- Four of these hold the upper equipment plate of a small indoor robot above its lower frame, and carry the end panels.
- Datum: the lower end, on the part's axis.
- Below: a 3 mm steel plate with a 5.5 mm hole on the axis.
- Above: a 3 mm aluminium plate at height 112, also with a 5.5 mm hole on the axis.
- Outward side: a flat panel ear, 10 mm from the axis, with 4 mm holes for tapping screws: at heights 37 and 77 on the rear pair, at 77 only on the front pair.
- Load: 73 N sideways at the top when the robot brakes, shared by the four.
- Dry indoor air; 8,000 a year.

Everything here meets at flat ends and one flat side, so a square section sawn to 112 mm does the job. The load is small: 73 / 4 × 112 is about 2 N m at the foot, or some 3 MPa. Screw threads decide the section instead.

A 20 mm 6063-T6 extrusion has 1.5 mm walls and a 7 mm web across the middle. The web carries a 4.2 mm port along its whole length, so both ends need only an M5 tap, 12 mm deep, and no drilling. The 2.8 mm cross holes at 37 and 77 mm run through the same web, which gives the panel's tapping screws far more thread than a 1.5 mm wall would. They go right through, so either drilled side can face outward. At 8,000 a year, the profile's die is soon paid for.

The part in build123d (millimetres):

```python
"""Upright."""

from math import radians, tan
from build123d import *

PLATE = 3
BRIDGE_Z = 88
UPPER_Z = 203
UPRIGHT_HOLES_Z = (125, 165)
PROFILE = 20
Y = Vector(0, 1, 0)
Z = Vector(0, 0, 1)
CUT = Mode.SUBTRACT
STANDING = (Align.CENTER, Align.CENTER, Align.MIN)


def slope(angle):
    return tan(radians(angle))


def level(z):
    return Plane.XY.offset(z)


def facing(at, way, across=None):
    return Location(Plane(at, x_dir=across, z_dir=way))


def pad(sketch, plane, depth, draft=0, mode=Mode.ADD):
    extrude(plane * sketch, amount=depth, taper=draft, mode=mode)


def bosses(d, starts, way, length, draft=0, mode=Mode.ADD):
    with Locations(*[facing(p, way) for p in starts]):
        if draft:
            Cone(d / 2, d / 2 - length * slope(draft), length, align=STANDING, mode=mode)
        else:
            Cylinder(d / 2, length, align=STANDING, mode=mode)


def holes(d, starts, way, depth, draft=0):
    bosses(d, starts, way, depth, draft, CUT)


def post_section():
    """Square tube with a thick web, which has a screw port along it and takes the screws across it."""
    with BuildSketch() as voids:
        RectangleRounded(PROFILE - 3, PROFILE - 3, 0.6)
        Circle(4, mode=CUT)
        Rectangle(7, PROFILE, mode=CUT)
    with BuildSketch() as s:
        RectangleRounded(PROFILE, PROFILE, 1.5)
        add(voids.sketch, mode=CUT)
        Circle(2.1, mode=CUT)
    return s.sketch


POST_THREAD = 12
UPRIGHT_L = UPPER_Z - PLATE - BRIDGE_Z


def post_features(length):
    pad(post_section(), level(0), length)
    holes(5, [(0, 0, 0)], Z, POST_THREAD)
    holes(5, [(0, 0, length)], -Z, POST_THREAD)


with BuildPart() as p:
    post_features(UPRIGHT_L)
    holes(2.8, [(0, PROFILE / 2, z - BRIDGE_Z) for z in UPRIGHT_HOLES_Z], -Y, PROFILE)

result = p.part
```
